The rating label of a plug-in power supply goes on the flat top of its steel case. It carries the input and output ratings, safety marks and a serial number, for which we reckon 1,200 mm² of print.

The free flat area is 60 mm across the case and 100 mm along it. The case slides into a bay with 0.5 mm of play in height, so the label has to pass under the bay's roof many times without rubbing off or lifting. The top may reach 60 °C. It must stay readable for the life of the product. 20,000 a year.

With 0.5 mm of play under the bay's roof, thickness matters most. I take polyester film 0.1 mm thick with adhesive on its back, which uses a fifth of the play. PET stands 60 °C and holds print well.

The label is 26 × 55 mm, or 1,430 mm², with its long side along the case. That holds the print and leaves wide margins on the flat area. The corners have a 0.5 mm radius, because a sharp corner is the first to lift when the case slides. A steel-rule die cuts this plain outline cheaply from the roll.

The part in CadQuery (millimetres):

```python
"""Label."""

import cadquery as cq

LABEL = (26, 55)
LABEL_R = 0.5
LABEL_FILM = 0.1
size = LABEL
corner = LABEL_R
thickness = LABEL_FILM

result = (
    cq.Workplane("XY")
    .rect(*size)
    .extrude(thickness)
    .edges("|Z")
    .fillet(corner)
)
```
